Design the plate that closes the underside of a small classroom robot and lets four colour lamps above it light the floor.
- Datum: the plate's underside, 2.3 mm above the floor, on the robot's axis; front −y.
- Held at four posts at (±42.5, ±28), whose end faces stand at z 4.6, tapped M2.5.
- Lies in a round opening of radius 57.
- Wheels, 43 across, turn about an axis at z 19.2; their inner faces are at x ±35.5.
- Casters, 15 across, pass through at y ±47.
- Five infrared floor sensors, 6.4 x 4.9, at y −35.5, 14 apart from x = 0, faces at z 4.2. They need a free view down.
- Slide switch at (0, 15.5), worked by a finger from below.
- Nothing may stand below the underside.
- Load: handling only. Dusty indoor floors. 400 a year.

The lamps must shine through, so the plate is smoked clear PETG, printed flat and solid to pass light evenly. It carries only handling loads, and 1.6 mm is enough.

Four bosses of 9 mm rise to the posts' faces at 4.6. Bores 5.6 wide and 2.4 deep sink the screw heads, so nothing hangs below the underside.

The radius is 56.7, 0.3 less than the opening. Slots 42 wide, open at the edge, clear the wheels. The casters get 16.6 mm holes, which leave 1.4 mm of plate outside them, the weakest place.

Each sensor looks through its own 7.4 x 6.4 window, since plastic in front of it would throw light back. The middle window would just touch the front caster's hole, so the two are joined and no knife edge remains. The switch lies in a 30 x 17 opening that takes a fingertip.

CAD program (CadQuery, mm):

```python
"""Floor plate. Translucent, so that the colour lamps light the floor. Origin on its underside."""

import cadquery as cq

SIDES = (1, -1)
PRINT_GAP = 0.3
M25_CLEAR = 2.7
CLEARANCE = 2.3
OPENING_R = 57
BOARD_R = 55
BOARD_T = 1.6
LOWER_TOP = 16.5
LOWER_Z = LOWER_TOP - BOARD_T
POST_X = 42.5
POST_Y = 28
SHORT_POST_L = 8
POSTS = [(s * POST_X, t * POST_Y) for t in SIDES for s in SIDES]
PLATE_T, BOSS_D, HEAD_BORE_D, HEAD_BORE_H = 1.6, 9, 5.6, 2.4
WHEEL_SLOT_X, WHEEL_SLOT_W = 31.5, 42
BALL_HOLE_D = 16.6
WINDOW_W, WINDOW_L = 7.4, 6.4
SWITCH_HOLE_W, SWITCH_HOLE_L = 30, 17
BALL_Y = 47
SENSOR_PITCH = 14
SENSOR_Y = -35.5
SENSORS = [(k * SENSOR_PITCH, SENSOR_Y) for k in range(-2, 3)]
SWITCH_Y = 15.5

wheel_slots = (
    cq.Workplane("XY")
    .pushPoints([(s * (WHEEL_SLOT_X + BOARD_R / 2), 0) for s in SIDES])
    .rect(BOARD_R, WHEEL_SLOT_W)
    .extrude(PLATE_T)
    .edges("|Z")
    .fillet(1.5)
)
windows = (
    cq.Workplane("XY")
    .pushPoints(SENSORS)
    .rect(WINDOW_W, WINDOW_L)
    .extrude(PLATE_T)
    .edges("|Z")
    .fillet(0.5)
)

plate = (
    cq.Workplane("XY")
    .circle(OPENING_R - PRINT_GAP)
    .extrude(PLATE_T)
    .cut(wheel_slots)
    .cut(windows)
    .faces(">Z")
    .workplane(origin=(0, 0, 0))
    .pushPoints([(0, SENSOR_Y - WINDOW_L / 2)])
    .rect(WINDOW_W, WINDOW_L / 2)
    .cutThruAll()
    .pushPoints([(0, s * BALL_Y) for s in SIDES])
    .hole(BALL_HOLE_D)
    .pushPoints([(0, SWITCH_Y)])
    .slot2D(SWITCH_HOLE_W, SWITCH_HOLE_L)
    .cutThruAll()
)

bosses = (
    cq.Workplane("XY")
    .pushPoints(POSTS)
    .circle(BOSS_D / 2)
    .extrude(LOWER_Z - SHORT_POST_L - CLEARANCE)
)
plate = (
    plate.union(bosses)
    .faces("<Z")
    .workplane(origin=(0, 0, 0))
    .pushPoints(POSTS)
    .cboreHole(M25_CLEAR + 0.2, HEAD_BORE_D, HEAD_BORE_H)
)

result = plate
```
